- Spaces the balls of a thin bearing that runs oval.
- z is measured from the plane of the balls.
- 22 balls of 3.175 mm on a 29.7 mm circle. Each leads and lags by up to 0.10 mm as the oval passes.
- It must go in from −z with races and balls already together.
- Races: 26.9 mm outside and 32.5 mm inside, both 6 wide; each comes up to 0.2 mm closer at the oval's axes.
- A flange on the shaft side, 31.2 mm across, has its face at z −3.3 and stops the cage from leaving.
- Turns at about 1,340 rpm in lithium grease, with no load but the balls' pushing.
- The moulder accepts no section under 0.4 mm.
- 12,000 a year.

Since the balls are in place first, a closed ring of pockets can't be fitted. A comb can: a ring at the back with prongs that slide between the balls. The same open pockets draw straight from a mould without side cores, so it is injection moulded in PA6-GF30 with 1° of draft.

A ball with its lead and lag needs 3.175 + 0.2 = 3.375 mm; the pockets are 3.5. That leaves prongs 0.48 mm wide at their thinnest, the inner edge of the tips, just above the moulder's limit.

Radially the cage is 1.6 mm thick, centred on the balls, and keeps 0.4 mm from each race where the oval brings it closest. The back lies at z −3.0, which leaves 1.25 mm of ring behind the pockets and 0.3 mm to the flange. Its edges are chamfered 0.3 mm. The tips end at z 1.3, past the balls' widest place.

The part in CadQuery (millimetres):

```python
"""Ball cage. A comb that slides in between the balls and is shut in by the cam's flange; under the grease"""

from math import radians, tan
import cadquery as cq

EDGE = 0.3  # edge break and lead-in
FLEX_BORE = 34.0
CAM_D = 25.4
BALLS = 22  # under the grease; one more would leave the cage's prongs too thin to mould
FIRST_BALL = 180 / BALLS  # the cage has a prong at each end of its x axis
BALL_PCD = (CAM_D + FLEX_BORE) / 2
CAGE_T, CAGE_BACK, CAGE_TIP, CAGE_DRAFT = 1.6, 3.0, 1.3, 1.0  # back and tips from the plane of the balls
CAGE_POCKET = 3.5  # the balls lead and lag as the oval passes


def ball_pocket():
    """The room of one ball in the cage, along x: round below, open above, with draft."""
    half, lean = CAGE_POCKET / 2, CAGE_POCKET * tan(radians(CAGE_DRAFT))
    return (
        cq.Workplane("YZ")
        .moveTo(-half, 0)
        .threePointArc((0, -half), (half, 0))
        .lineTo(half + lean, CAGE_POCKET)
        .lineTo(-half - lean, CAGE_POCKET)
        .close()
        .extrude(CAGE_T, both=True)
    )


lean, pocket = (CAGE_BACK + CAGE_TIP) * tan(radians(CAGE_DRAFT)), ball_pocket().val()
inner, outer = (BALL_PCD - CAGE_T) / 2, (BALL_PCD + CAGE_T) / 2
pockets = (
    cq.Workplane("XY")
    .polarArray(BALL_PCD / 2, FIRST_BALL, 360, BALLS)
    .eachpoint(lambda loc: pocket.moved(loc))
)
cage = (
    cq.Workplane("XZ")
    .polyline([(inner, EDGE - CAGE_BACK), (inner + EDGE, -CAGE_BACK), (outer - EDGE, -CAGE_BACK), (outer, EDGE - CAGE_BACK),
               (outer - lean, CAGE_TIP), (inner + lean, CAGE_TIP)])
    .close()
    .revolve(360, (0, 0), (0, 1))
    .cut(pockets)
)

result = cage
```
